Both ends of an open toothed belt meet on a lifting carriage. A grooved steel bar presses on their teeth; this piece backs them and bridges the gap to the carriage plate.

Datum: the back face of the plate, at half height on the guide rail's middle line; x sideways, z up.

- The belt is 15 wide, its middle at x = −25. Its smooth back faces the plate.
- The plate is 8 thick, and this piece stands on its front face, at y = −8. The grooved bar's face lies 18.3 in front of that. The belt is 1.7 thick behind its teeth.
- Eight teeth of each end are held, at 5 mm pitch.
- Four M4 screws pass from the plate into the bar at x = −41, z = ±11 and ±33.
- The rail's guide blocks reach x = −17.
- The belt pulls 200 N, up or down.

One per carriage, 300 a year.

Sixteen teeth at 5 mm need 80 mm, so the block is 84 high. It is 32 wide, from 0.5 beside the guide blocks to beyond the screws, and 18.3 thick to fill the gap. It is milled from 6061-T6 because it rides on the carriage and the lift has to carry its weight, then anodised black.

A rebate 16 wide and 1.7 deep runs the full height. The belt's back lies in it with 1 mm to spare at the side. Since the rebate is as deep as the belt's back, the grooved bar closes on solid metal beside it, and tightening the screws can't crush the cords.

The four screws run through 4.5 mm holes. At 1.5 N m each gives about 1.9 kN; friction at 0.15 then holds 4 × 1.9 × 0.15 = 1.1 kN against the belt's 200 N.

The model, in CadQuery:

```python
"""Belt block. Backs both ends of the lift belt"""

import math
import cadquery as cq

CLEAR = {3: 3.4, 4: 4.5, 5: 5.5, 6: 6.6, 8: 9}  # ISO 273 medium
PLATE = 8
WIDE = 60
BELT_PITCH, BELT_W, BELT_BACK, PITCH_LINE = 5, 15, 1.7, 0.57
LIFT_TEETH = 28


def tip_radius(teeth):
    return round(teeth * BELT_PITCH / 2 / math.pi - PITCH_LINE, 2)


RAIL_W = 15
RUNNER_H = 28
RAIL_BED = (RAIL_W + 0.04, 1)  # width and depth of the groove in which the guide rail lies
RAIL_Y = WIDE - RAIL_BED[1]
BELT_Y = 47
LIFT_R = tip_radius(LIFT_TEETH)
CARRIAGE_Y = RAIL_Y + RUNNER_H + PLATE
CLAMP_X0 = -49.5
CLAMP_X1 = -17.5
CLAMP_H = 84
CLAMP_Y, CLAMP_SCREWS = BELT_Y + LIFT_R - CARRIAGE_Y, [(-41, z) for z in (-33, -11, 11, 33)]
CLAMP_REBATE = CLAMP_X1 - BELT_W - 1

result = (
    cq.Workplane("XY")
    .polyline([
        (CLAMP_X0, CLAMP_Y),
        (CLAMP_REBATE, CLAMP_Y),
        (CLAMP_REBATE, CLAMP_Y + BELT_BACK),
        (CLAMP_X1, CLAMP_Y + BELT_BACK),
        (CLAMP_X1, -PLATE),
        (CLAMP_X0, -PLATE),
    ])
    .close()
    .extrude(CLAMP_H / 2, both=True)
    .copyWorkplane(cq.Workplane("XZ", origin=(0, CLAMP_Y, 0)))
    .pushPoints(CLAMP_SCREWS)
    .hole(CLEAR[4])
)
```
